- Datum: a rocking axle; x outward, y toward the frame's end with 0 at the nut's axis, z up.
- Stops a server cooler tipping while its first nut is tightened, by catching a hook on the socket.
- A plastic retainer, 12 mm wide (y ±6), holds the axle between y −3.8 and 2.6, in a groove 1.8 mm wide. It stops the part at 20° and 42° outward lean; a ridge on its +y face gives a click, if something springs against it.
- Hook: lies under the axle, underside at z −9.2, y −1 to 2. It pulls with about 45 N at 42°. At 20° the catch must have moved at least 3 mm outward.
- The frame is notched for the part beyond y 2.6, x −1.6 to 4.8.
- Nut at x 8: at 20° the part stands over it, above z 23.7; at 42° a driver needs 7 mm round its axis, above z 18.
- Flipped by finger; 100,000 a year of this hand.

One piece of wire can be axle, handle, spring and catch. I use 1.5 mm stainless 301 spring wire on a CNC bender, with inside bends of 2.25 mm or more.

Fitted, the legs stand 13.5 mm apart, so they lie on the retainer's two sides. One grows out of the axle and meets the stops. The other ends free just above the axle and springs against the ridge. Bent to 13.5 mm, the legs would leave 12 mm between them and only touch the 12 mm retainer; so the free leg is bent 0.3 mm closer, which leaves 11.7 mm before fitting, and they pinch it. The top bar is 27.5 mm up: at 20° it clears the lifted nut by 1.4 mm, and at 42° it lies outside the driver.

The foot drops 10 mm and is set 44° out of the loop's plane. Locked, it hangs 2° short of plumb, so the hook's pull draws the loop onto its stop instead of opening it. Freed, the toe moves 3.7 mm outward.

The toe turns back 6 mm under the axle, which brings the pull close to the bearing. Even at its tip, 45 × 6 / 0.33 gives 820 MPa, which hard spring wire bears.

The model, in CadQuery:

```python
"""Anti-tilt wire. A rocking loop whose two legs pinch the retainer, and whose toe swings under the socket's hook.

Here x runs along the axle (the brief's y), y up the loop and z outward (the brief's x). The loop is drawn at no lean and unfitted, before the retainer springs its free leg out.
"""

import cadquery as cq
from math import cos, radians, sin, tan

CAGE_W = 12
WIRE_D = 1.5
WIRE_R = 3
LOCKED_LEAN = 42
LEG = (CAGE_W + WIRE_D) / 2
PINCH = 0.3  # the free leg is bent this much closer than it sits
LOOP_H, LOOP_IN, LOOP_OUT, LOOP_R, LEG_STRAIGHT, LEG_END = 27.5, -5.5, 8.5, 5.5, 14, 3
FOOT_X, FOOT_H, TOE_X = 5.2, 10, -0.8  # the toe turns back under the axle, so the bolster plate's hook pulls it onto the frame
FOOT_SET = LOCKED_LEAN + 2  # locked, the foot stops short of plumb, so the hook's pull draws the loop onto its stop
WIRE_BENDS = [WIRE_R] * 5 + [LOOP_R, WIRE_R]


def bent(points, radii):
    """The centre line of a pipe or wire: straights through the points, with a bend at each inner one."""
    points = [cq.Vector(p) for p in points]
    here, edges = points[0], []
    for before, corner, after, r in zip(points, points[1:], points[2:], radii):
        into, out = (corner - before).normalized(), (after - corner).normalized()
        reach = r * tan(into.getAngle(out) / 2)
        start, end = corner - into * reach, corner + out * reach
        edges += [cq.Edge.makeLine(here, start), cq.Edge.makeTangentArc(start, into, end)]
        here = end
    return cq.Wire.assembleEdges(edges + [cq.Edge.makeLine(here, points[-1])])


def wire_points(hand):
    """Toe, foot, axle, fixed leg, top and free leg; the foot is set out of the loop's plane, to one hand or the other."""
    foot = -FOOT_H * cos(radians(FOOT_SET)), hand * FOOT_H * sin(radians(FOOT_SET))
    return [(TOE_X, *foot), (FOOT_X, *foot), (FOOT_X, 0), (-LEG, 0), (-LEG, LEG_STRAIGHT),
            (LOOP_IN, LOOP_H), (LOOP_OUT, LOOP_H), (LEG - PINCH, LEG_STRAIGHT), (LEG - PINCH, LEG_END)]


hand = 1

points = wire_points(hand)
path = bent(points, WIRE_BENDS)

result = cq.Workplane("YZ", origin=points[0]).circle(WIRE_D / 2).sweep(path)
```
